The back of a delivery robot's tower needs a removable cover between the base's rear shell, which ends 231 mm above the floor, and the top cover, which starts at 889. Datum: the robot's centre, x right, y back. The outline is 420 mm wide with 75 mm corners and its back at y = 245; the side covers end at y = 186. Six M4 threads wait in the frame's flanges at y = 218, x = ±177, heights 300, 580 and 860. The bays' tubs behind it reach y = 234.5. People lean on it and push the robot by it, and technicians take it off to reach cables, so its screws must be reachable from behind but not stand out. It is used indoors and wiped with cleaner. The order is for 3,000 a year.

Large, thin and curved at both sides, this cover suits a mould at 3,000 a year. It is painted ABS, 3 mm thick, drawn straight back. Its edges keep at least 0.5 mm from all neighbours, and the upper and lower ones lean 0.6 degrees.

The frame's flanges lie 27 mm inside the back. Six wells reach down to them, so the screw heads sit deep and nothing stands out. Each well ends in a 3 mm floor with a 5.5 mm hole. The outer screws are 560 mm apart, and the holes' play of 0.75 mm each way takes up the moulding's varying shrinkage.

Five level ribs stiffen the flat between the corners. They are 1.8 mm thick, thin enough not to show as sink marks, and stand 5.5 mm high. That ends four of them 2 mm short of the tubs, so a hard push soon finds support there.

CAD program (build123d, mm):

```python
"""Rear panel."""

import functools
import math
from build123d import *

SIDES = (1, -1)  # +x first, then -x
UP = (0, 0, 1)
EAST = (1, 0, 0)
FRONT = (0, -1, 0)
BACK = (0, 1, 0)
UNDER = (Align.CENTER, Align.CENTER, Align.MAX)
CLEAR = {3: 3.4, 4: 4.5, 5: 5.5, 6: 6.6, 8: 9}  # ISO 273 clearance holes
HALF_W, HALF_L, CORNER, HEIGHT = 210, 245, 75, 1000
WALL = 3
DRAFT = 0.6
BOSS_DRAFT = 0.6
SEAM_Y, SEAM = 186, 0.5  # side panels end at this y, front and back
REAR_SEAM = 231
WELL_X = 177
PANEL_WELL_Z = (300, 580, 860)
HEAD_SEAM = 889
FRAME_BACK = 218


def tan(degrees):
    return math.tan(math.radians(degrees))


def at(point, z=UP, x=None):
    """A place at point, with its own z along z."""
    return Location(Plane(point, x_dir=x or (BACK if abs(z[0]) > 0.9 else EAST), z_dir=z))


@functools.cache
def column(inset=0, z0=0, z1=HEIGHT):
    """The robot's plan, set in by inset, from z0 to z1."""
    with BuildPart() as body:
        with BuildSketch(Plane.XY.offset(z0)):
            RectangleRounded(2 * (HALF_W - inset), 2 * (HALF_L - inset), CORNER - inset)
        extrude(amount=z1 - z0)
    return body.part


def across(points):
    """An outline in y and z, drawn right across the robot."""
    with BuildPart() as body:
        with BuildSketch(Plane.YZ):
            Polygon(*points, align=None)
        extrude(amount=2 * HALF_W, both=True)
    return body.part


def taper(d, length, draft=BOSS_DRAFT):
    """A drafted peg: d across at z = 0, running to z = -length."""
    with BuildPart() as peg:
        Cone(d / 2 + length * tan(draft), d / 2, length, align=UNDER)
    return peg.part


def wells(seats, inset):
    """Screw wells that reach from the back to their seats: their outsides, or with inset their hollows."""
    with BuildPart() as body:
        with Locations(*[at((x, y + inset, z), FRONT) for x, y, z in seats]):
            add(taper(9 if inset else 14, 30, 1))
    return body.part


PANEL_WELLS = [(s * WELL_X, FRAME_BACK, z) for s in SIDES for z in PANEL_WELL_Z]


def rear_outline(z0, z1):
    """The rear covers' outline; their edges lean in toward the open side."""
    y, lean = SEAM_Y + SEAM, (HALF_L - SEAM_Y) * tan(DRAFT)
    return across([(y, z0 + lean), (HALF_L + 1, z0), (HALF_L + 1, z1), (y, z1 - lean)])


with BuildPart() as panel:
    add(column())
    add(column(WALL), mode=Mode.SUBTRACT)
    add(rear_outline(REAR_SEAM + SEAM, HEAD_SEAM - SEAM), mode=Mode.INTERSECT)
    add(wells(PANEL_WELLS, 0) & column(WALL / 2))
    add(wells(PANEL_WELLS, WALL), mode=Mode.SUBTRACT)
    with BuildSketch(Plane.XZ.offset(WALL - 0.5 - HALF_L)):  # ribs
        with Locations(*[(0, z) for z in range(320, 881, 120)]):
            Rectangle(2 * (HALF_W - CORNER) - 10, 1.8)
    extrude(amount=6, taper=1)
    with Locations(*[at(seat, FRONT) for seat in PANEL_WELLS]):
        Cylinder(CLEAR[5] / 2, WALL + 1, align=UNDER, mode=Mode.SUBTRACT)  # with room for the moulding's shrinkage

result = panel.part
```
